- Forms the outer segment of a robot's middle finger: it links the metal joint piece to a soft fingertip cap.
- Datum: the last joint's axis; z toward the tip, y toward the gripping side.
- The joint piece ends in a tang 5 mm wide, from z 4.4 to 16. It spans y -6.4 to 1.4 at its root and -4.8 to 1.2 at its end.
- The neighbouring segment is about 13.5 mm wide at the joint, and its back lies near y -12. The gap there should be covered.
- The cap goes on from the tip. It covers the whole tip beyond about z 30 and the gripping side from about z 7, needs at least 1 mm of thickness, and ends at z 48.7.
- The shell is glued to the tang and the cap to the shell, both with a flexible adhesive.
- Load: 10 N on the gripping side at z 38.7.
- Indoor use, visible from the back.
- One per hand, 1,000 a year.

The load is small but the shape is sculpted, so this is a PC-ABS moulding. A tapered socket takes the tang and centres the shell on it. The adhesive fills the play of 0.03 to 0.15 mm on each side and holds the shell there.

Under the cap the shell becomes a stem, from 9.8 x 12 mm near the joint to 7.6 x 4.6 mm at z 39.7. The taper lets the cap slide on and leaves 9 mm of soft material at the tip. The back stays bare as a smooth panel up to about z 30, and its lower edge runs down as a lip over the joint.

A solid stem would be a thick lump of plastic, so a tapered hollow runs on from the socket to z 36.7. At the tang's end 10 N acts on a 22.7 mm lever, 227 Nmm, which gives about 2 MPa in the walls that remain.

CAD program (build123d, mm):

```python
"""Long end shell."""

import math
from bisect import bisect
from functools import cache
from itertools import accumulate
from build123d import *

CUT = Mode.SUBTRACT
FINGER_PITCH = 19.15
USUAL = 45.5
LONG = 48.7
TANG_W = 5
TANG = [(-6.4, 4.4), (1.4, 4.4), (1.2, 16, 1), (-4.8, 16, 1)]
TIP_DOME = 5.5
END_ROWS = [(2, -10.3, 4.3, 6), (8, -9.6, 4.8, 6), (16, -8.3, 5.2, 5.95), (24, -6.8, 5.1, 5.85), (30, -5.3, 6.4, 5.75), (35, -3.7, 7.7, 5.55), (40, -1.8, 8.2, 5.2)]


def turned(point, angle, about=(0, 0)):
    """The point, given from `about`, turned counter-clockwise."""
    c, s = math.cos(math.radians(angle)), math.sin(math.radians(angle))
    return about[0] + point[0] * c - point[1] * s, about[1] + point[0] * s + point[1] * c


def heading(a, b):
    return math.degrees(math.atan2(b[1] - a[1], b[0] - a[0]))


def on_x(x=0):
    """Sketch plane (y, z); it extrudes toward +x."""
    return Plane.YZ.offset(x)


def on_z(z=0):
    return Plane.XY.offset(z)


def joined(corners):
    """A face from corners that are (point,) or (start, middle, end) of an arc."""
    edges = []
    for this, following in zip(corners, corners[1:] + corners[:1]):
        if len(this) == 3:
            edges.append(Edge.make_three_point_arc(*this))
        if math.dist(this[-1], following[0]) > 1e-6:
            edges.append(Edge.make_line(this[-1], following[0]))
    return Face(Wire(edges))


def outline(*points):
    """A polygon through (x, y) or (x, y, corner radius)."""
    points = list(points)
    if sum(a[0] * b[1] - a[1] * b[0] for a, b in zip(points, points[1:] + points[:1])) < 0:
        points.reverse()
    corners = []
    for before, p, after in zip(points[-1:] + points, points, points[1:] + points[:1]):
        if len(p) < 3 or not p[2]:
            corners.append((tuple(p[:2]),))
            continue
        come = heading(before, p)
        turn = (heading(p, after) - come + 180) % 360 - 180
        r, leg = math.copysign(p[2], turn), p[2] * math.tan(math.radians(abs(turn) / 2))
        centre = turned((-leg, r), come, p)
        corners.append(tuple(turned((0, -r), come + turn * k / 2, centre) for k in range(3)))
    return joined(corners)


def rect(x0, x1, y0, y1, r=0):
    return outline((x0, y0, r), (x1, y0, r), (x1, y1, r), (x0, y1, r))


def taper(plane, low, high, length):
    """A drafted prism from the sketch `low` on the plane to the sketch `high`."""
    return Solid.make_loft([(plane * low).outer_wire(), (plane.offset(length) * high).outer_wire()], ruled=True)


SPANS, DRAFT = 14, math.tan(math.radians(1.5))


def half_section(x, y0, y1, high, fullness, valley=None):
    """Half a superellipse across X, from y1 over the height `high` to y0; it leans in from its widest line by the draft.
    valley: depth of hollows sunk into this half; this part has none."""
    y, half, lean, spans = (y0 + y1) / 2, (y1 - y0) / 2, DRAFT * abs(high), SPANS if valley is None else 36
    turns = [k * math.pi / 400 for k in range(401)]
    rise = [abs(math.sin(t)) ** (2 / fullness) if 0 < k < 400 else 0 for k, t in enumerate(turns)]
    fine = [Vector(x, y + (half - lean * r) * math.copysign(abs(math.cos(t)) ** (2 / fullness), math.cos(t)), high * r) for t, r in zip(turns, rise)]
    if valley:
        fine = [p - Vector(0, 0, valley * r * math.copysign(math.cos(math.pi * p.Y / FINGER_PITCH) ** 2, high) * (abs(p.Y) < 1.5 * FINGER_PITCH)) for p, r in zip(fine, rise)]
    run = [0, *accumulate((b - a).length for a, b in zip(fine, fine[1:]))]
    spots = [(bisect(run, s := run[-1] * k / spans) - 1, s) for k in range(1, spans)]
    points = [fine[0], *(fine[i] + (fine[i + 1] - fine[i]) * ((s - run[i]) / (run[i + 1] - run[i])) for i, s in spots), fine[-1]]
    ways = [Vector(0, -lean, way * high).normalized() * (run[-1] / spans) for way in (1, -1)]
    return Edge.make_spline(points, ways, parameters=list(range(spans + 1)), scale=False)


def rounded_end(row, depth, dome):
    """Rows that close an end over `depth`, as a dome or flat with that edge radius."""
    x, y0, y1, z0, z1, *fullness = row
    y, rows = (y0 + y1) / 2, []
    for f in (0.15, 0.3, 0.45, 0.6, 0.75, 0.87, 0.95, 1):
        k, edge = (f, 0) if dome else (1, abs(depth) * (1 - f))
        rows.append((x + depth * (1 - math.sqrt(1 - f * f)), y + (y0 - y) * k + edge, y + (y1 - y) * k - edge, z0 * k + edge, z1 * k - edge, *fullness))
    return rows


def even(rows, count):
    """Rows at even steps, on curves that pass through the given ones and never overshoot them."""
    steps = [math.hypot(b[0] - a[0], max(abs(v - u) for u, v in zip(a[1:5], b[1:5]))) for a, b in zip(rows, rows[1:])]
    rates = [[(v - u) / h for u, v in zip(a, b)] for a, b, h in zip(rows, rows[1:], steps)]
    slopes = [rates[0], *([2 * p * q / (p + q) if p * q > 0 else 0 for p, q in zip(a, b)] for a, b in zip(rates, rates[1:])), rates[-1]]
    out = []
    for i in range(count):
        s, k = i * sum(steps) / (count - 1), 0
        while k < len(steps) - 1 and s > steps[k]:
            s, k = s - steps[k], k + 1
        t, h = s / steps[k], steps[k]
        out.append([(1 + 2 * t) * (1 - t) ** 2 * a + t * (1 - t) ** 2 * h * p + t * t * (3 - 2 * t) * b + t * t * (t - 1) * h * q
                    for a, b, p, q in zip(rows[k], rows[k + 1], slopes[k], slopes[k + 1])])
    return out


def sculpted(rows, plane, count, inset=0, start=None, end=None):
    """A smooth solid along the plane's X through rows (x, y0, y1, z0, z1, fullness above, fullness below[, valley]), `inset` under that skin.
    start, end: (depth, is it a dome) closes that end."""
    near = [(rows[max(k - 1, 0)], rows[min(k + 1, len(rows) - 1)]) for k in range(len(rows))]
    rows = [(r[0], *(r[i] + inset * math.hypot(1, (b[i] - a[i]) / (b[0] - a[0])) * (1 if i % 2 else -1) for i in range(1, 5)), *r[5:]) for r, (a, b) in zip(rows, near)]
    for way, how in ((1, start), (-1, end)):
        first, *rest = rows[::way]
        first = (first[0] + way * (inset if how else -abs(inset) / 2), *first[1:])
        rows = ((rounded_end(first, way * max(how[0] - inset, 1), how[1]) if how else [first]) + rest)[::way]
    return Solid.make_loft([plane * Wire([half_section(x, y0, y1, z1, above), half_section(x, y0, y1, z0, below, *valley)])
                            for x, y0, y1, z0, z1, above, below, *valley in even(rows, count)])


def digit_rows(rows, fullness):
    return [(x, low, high, -half, half, fullness, fullness) for x, low, high, half in rows]


ALONG_FINGER = Plane((0, 0, 0), x_dir=(0, 0, 1), z_dir=(-1, 0, 0))


@cache
def end_skin(length, inset=0):
    *rows, last = stretched(length)
    return sculpted(digit_rows([*rows, (length, *last[1:])], 2.7), ALONG_FINGER, 30, inset, end=(TIP_DOME, True))


def stretched(length):
    """The rows of an end segment up to its dome, with the outer part stretched to the finger's length."""
    return [(z if z <= 8 else 8 + (z - 8) * (length - TIP_DOME - 8) / (USUAL - TIP_DOME - 8), *rest) for z, *rest in END_ROWS]


def between(rows, x):
    a, b = next((a, b) for a, b in zip(rows, rows[1:]) if a[0] <= x <= b[0])
    return [u + (v - u) * (x - a[0]) / (b[0] - a[0]) for u, v in zip(a[1:], b[1:])]


def end_plug(length):
    """The tapering stem of an end shell, on which the rubber cap is sleeved."""
    top = length - 9
    back = between(stretched(length), top)[0]
    return taper(on_z(5), rect(-4.9, 4.9, -8.5, 3.5, 4), rect(-3.8, 3.8, back + 1.5, 3.1, 2), top - 5)


def cap_zone(length):
    """Where rubber covers an end segment: the whole tip, and the palm side down to a rim above the joint."""
    top = 0.625 * length
    back = between(stretched(length), top)[0]
    zone = outline((12, 6.4), (1, 6.9, 4), (-3.4, 10, 5), (back + 4.2, top - 2.4, 4), (-13, top + 1.8), (-13, length + 3), (12, length + 3))
    return Solid.extrude(on_x() * zone, (10, -0.2, -0.2)) + Solid.extrude(on_x() * zone, (-10, -0.2, -0.2)) - end_plug(length)


def end_shell_foot():
    """What lies under the shell's end face, with the lip that covers the joint."""
    return Solid.extrude(on_x(-8) * outline((-13, -30), (9, -30), (9, TANG[0][1]), (-7.2, TANG[0][1]), (-13, 0.9)), (16, 0, 0))


def end_shell_room(length):
    """The socket for the joint piece's tang, and the hollow above it."""
    (y0, z0), (y1, _), (y2, z1, _), (y3, *_) = TANG
    half, top = TANG_W / 2 + 0.03, length - 12
    socket = taper(on_z(z0 - 3), rect(-half - 0.15, half + 0.15, y0 - 0.5, y1 + 0.1), rect(-half, half, y3 - 0.03, y2 + 0.03), z1 - z0 + 3.1)
    return socket + taper(on_z(z1), rect(-2.2, 2.2, y3 + 0.3, y2 - 0.1, 0.5), rect(-1.6, 1.6, between(stretched(length), top)[0] + 3, y2 - 0.4, 0.5), top - z1)


@cache
def end_shell(length):
    with BuildPart() as part:
        add(end_skin(length))
        add(cap_zone(length), mode=CUT)
        add(end_shell_foot(), mode=CUT)
        add(end_shell_room(length), mode=CUT)
    return part.part


result = end_shell(LONG)
```
